Please design the platform of a driven litter barrel, 31 kg loaded, used indoors; ten a year. Datum: its centre, 96 mm above the floor; x right, y ahead, z up.

- Barrel: foot ring 434 mm across, on z 29.
- Locking ring: 255 mm outside, 244 bore (keep this open), foot at z 24. Four posts on it, 90° apart from (124, −39), reach radius 133.6.
- Casters: M10 stems at radius 200, at 54°, 126° and 270°. Their 28 mm collars seat at z 4. Nuts (20 N m) clamp steel sleeves, 15 mm across, z 4 to 14, and stay below z 29.
- Pivot blocks, 18 × 48: tops at z 20, x ±172, y 92. Their 12 mm bosses reach z 29 at y 77 and 107.
- Spring posts: 24 mm flanges at z 20, x ±197, y 40, with the same boss.
- Electronics plate, 316 mm across: top at z −9, five M5 at radius 148, from 18°.
- Switch bracket: z 0, M5 at x ±46, y 180, each through a metal spacer, 10 mm across, z 0 to 20.
- Drive wheels: stay inside radius 231.

The neighbours sit at many levels between z −9 and z 29, so I rout the deck from 38 mm HDPE plate, which spans exactly that. Ten a year rules out a mould.

The outside is 460 mm across, 1 mm inside the wheels' limit. Pockets from below stop at z 20. They leave a 9 mm skin, on which pivot blocks and spring posts seat, with ribs between. Holes of 12.5 mm let the 12 mm metal bosses through, so their screws do not squeeze plastic that would creep.

The locking ring stands in a rebate 5 mm deep with 0.2 mm play all round; four notches take its posts and set its angle. A small vee at the bore takes the weld.

Each caster nut sits in a recess 15 mm deep, open enough for a socket. Five recesses are cut at 72°, and three are drilled. A belly ring reaches down to z −9 for the electronics plate, with a solid rib at each of its five bolts.

The part in CadQuery (millimetres):

```python
"""Deck."""

from math import acos, cos, degrees, radians, sin, tan
import cadquery as cq

TRACK = 516
CASTER_SEAT = 4
RAMP_Y = (-35, 26)
STOP_Y = RAMP_Y[0] - 1.8  # each post of the locking ring runs from here to y -41, and keys the ring in the deck
DECK_R, DECK_T, DECK_EDGE = 230, 29, 1.5
SHOULDER_R, SHOULDER_Z, SHOULDER_BLEND = 217, 23, 6  # the edge slopes off between the caster pads
PAD_HALF, PAD_SLOPE = 32, 18.5
SKIN, CELL_CORNER = 9, 8.5
CELLS = [(130, 164, 64, 0), (174, 220, 21.5, -23.75), (174, 220, 21.5, 23.75)]  # pockets from below: radii, arc and middle, from a caster's place
BELLY, BELLY_R, BOLT_CIRCLE = 9, 158, 148
BOSS_R = 127.5  # the boss is the locking ring
BAY_R = 122  # battery and boards stand in this bore
REBATE, REBATE_PLAY, WELD_VEE = 5, 0.2, 2  # the boss stands in a rebate, and is welded round its inside with hot air
NOTCH_W, NOTCH_X, NOTCH_Y = 10, (116, 125), STOP_Y - 1.4  # for each post of the locking ring
CASTER_CIRCLE, CASTER_PLACES = 200, [270 + 72 * k for k in range(5)]
RECESS_R, RECESS_DEPTH, RECESS_SPLAY, RECESS_RIM, RECESS_CORNER = 27, 15, 15, 4, 7
STEM_SLEEVE = (15, 10.2, DECK_T - RECESS_DEPTH - CASTER_SEAT)
CASTERS = [CASTER_PLACES[k] % 360 for k in (0, 2, 3)]  # the two places beside the drive wheels stay empty
COLLAR_R = 14
COLLAR_SEAT = 2 * COLLAR_R + 1
AXLE_STEP = -33
SEAT_X = TRACK / 2 + AXLE_STEP
PIVOT_Y = 92
PIVOT_X = 172
LEAD_IN = 0.5
BLOCK_HOLES = [(0, y) for y in (-15, 15)]
BOSS_D = 12
SPRING_AT = (-28, 40)
PLATE_BOLTS = [(BOLT_CIRCLE * cos(radians(a + 36)), BOLT_CIRCLE * sin(radians(a + 36))) for a in CASTER_PLACES]
PANEL_BOLTS = [(x, 180) for x in (-46, 46)]
BLOCK_SCREWS = [(s * PIVOT_X, PIVOT_Y + y) for s in (-1, 1) for _, y in BLOCK_HOLES]
SPRINGS = [(s * (SEAT_X + SPRING_AT[0]), SPRING_AT[1]) for s in (-1, 1)]
DECK_HOLES = {5.5: PLATE_BOLTS + PANEL_BOLTS, BOSS_D + 0.5: BLOCK_SCREWS + SPRINGS}


def polar(r, angle):
    return r * cos(radians(angle)), r * sin(radians(angle))


def turned(body, angle):
    return body.rotate((0, 0, 0), (0, 0, 1), angle)


def outline(corners):
    """A polygon; a corner's third number rounds it."""
    points = [c[:2] for c in corners]
    sketch = cq.Sketch().polygon(points + points[:1])
    for x, y, radius in (c for c in corners if len(c) == 3):
        sketch = sketch.reset().vertices(cq.selectors.NearestToPointSelector((x, y, 0))).fillet(radius)
    return sketch.reset()


def cell(inner, outer, arc, about):
    """A pocket shaped as a piece of a ring, arc degrees wide."""
    start, end = about - arc / 2, about + arc / 2
    return (
        cq.Workplane("XY", origin=(0, 0, -BELLY))
        .moveTo(*polar(outer, start))
        .threePointArc(polar(outer, about), polar(outer, end))
        .lineTo(*polar(inner, end))
        .threePointArc(polar(inner, about), polar(inner, start))
        .close()
        .extrude(BELLY + DECK_T - SKIN)
        .edges("|Z")
        .fillet(CELL_CORNER)
    )


def caster_recess():
    """A caster nut's recess: round about the stem, and splayed to the rim."""
    splay = 90 + RECESS_SPLAY
    x, y = polar(RECESS_R, splay)
    rim = DECK_R - RECESS_RIM
    # where the splayed side meets the rim
    rim_x, rim_y = polar(rim, splay - degrees(acos((RECESS_R + CASTER_CIRCLE * cos(radians(splay))) / rim)))
    return (
        cq.Workplane("XY", origin=(0, 0, DECK_T))
        .moveTo(rim_x, rim_y)
        .lineTo(CASTER_CIRCLE + x, y)
        .threePointArc((CASTER_CIRCLE - RECESS_R, 0), (CASTER_CIRCLE + x, -y))
        .lineTo(rim_x, -rim_y)
        .threePointArc((rim, 0), (rim_x, rim_y))
        .close()
        .extrude(-RECESS_DEPTH)
        .edges("|Z")
        .edges(">X")
        .fillet(RECESS_CORNER)
    )


SHOULDER = [(SHOULDER_R, DECK_T), (DECK_R - 0.8, SHOULDER_Z, SHOULDER_BLEND), (DECK_R + 0.5, SHOULDER_Z - 7)]


def shoulder_dip():
    """What slopes off the edge between two pads; each pad ends in a ramp."""
    run = SHOULDER_Z + PAD_HALF
    pad = (
        cq.Workplane("YZ")
        .polyline([(-1, 0), (PAD_HALF + run, 0), (PAD_HALF + run, DECK_T - run * tan(radians(PAD_SLOPE))),
                   (PAD_HALF, DECK_T), (PAD_HALF, DECK_T + 2), (-1, DECK_T + 2)])
        .close()
        .extrude(DECK_R + 5)
    )
    return (
        cq.Workplane("XZ")
        .placeSketch(outline(SHOULDER + [(DECK_R + 1, DECK_T + 1), (SHOULDER_R, DECK_T + 1)]))
        .revolve(72, (0, 0, 0), (0, 1, 0))
        .cut(pad)
        .cut(turned(pad.mirror("XZ"), 72))
    )


seat, floor = BOSS_R + REBATE_PLAY, DECK_T - REBATE
dip = shoulder_dip()
recess = caster_recess()
cells = [cell(*c) for c in CELLS]

deck = (
    cq.Workplane("XZ")
    .placeSketch(outline([(BAY_R, -BELLY), (BELLY_R, -BELLY), (BELLY_R, 0), (DECK_R, 0), (DECK_R, DECK_T, DECK_EDGE),
                          (seat + LEAD_IN, DECK_T), (seat, DECK_T - LEAD_IN), (seat, floor),
                          (BAY_R + WELD_VEE, floor), (BAY_R, floor - WELD_VEE)]))
    .revolve(360, (0, 0, 0), (0, 1, 0))
)
for place in CASTER_PLACES:
    for tool in [dip, recess] + cells:
        deck = deck.cut(turned(tool, place))

notch = (
    cq.Workplane("XY", origin=(0, 0, floor))
    .moveTo(sum(NOTCH_X) / 2, NOTCH_Y)
    .slot2D(NOTCH_X[1] - NOTCH_X[0] + NOTCH_W, NOTCH_W)
    .extrude(REBATE)
)
for angle in (0, 90, 180, 270):
    deck = deck.cut(turned(notch, angle))

# the caster stems are bored from below, where y runs the other way
underside = cq.Workplane(cq.Plane(origin=(0, 0, 0), xDir=(1, 0, 0), normal=(0, 0, -1)))
deck = (
    deck.copyWorkplane(underside)
    .pushPoints([polar(CASTER_CIRCLE, -a) for a in CASTERS])
    .cboreHole(STEM_SLEEVE[0], COLLAR_SEAT, CASTER_SEAT)
)
for d, places in DECK_HOLES.items():
    deck = deck.copyWorkplane(cq.Workplane("XY", origin=(0, 0, DECK_T))).pushPoints(places).hole(d)

result = deck
```
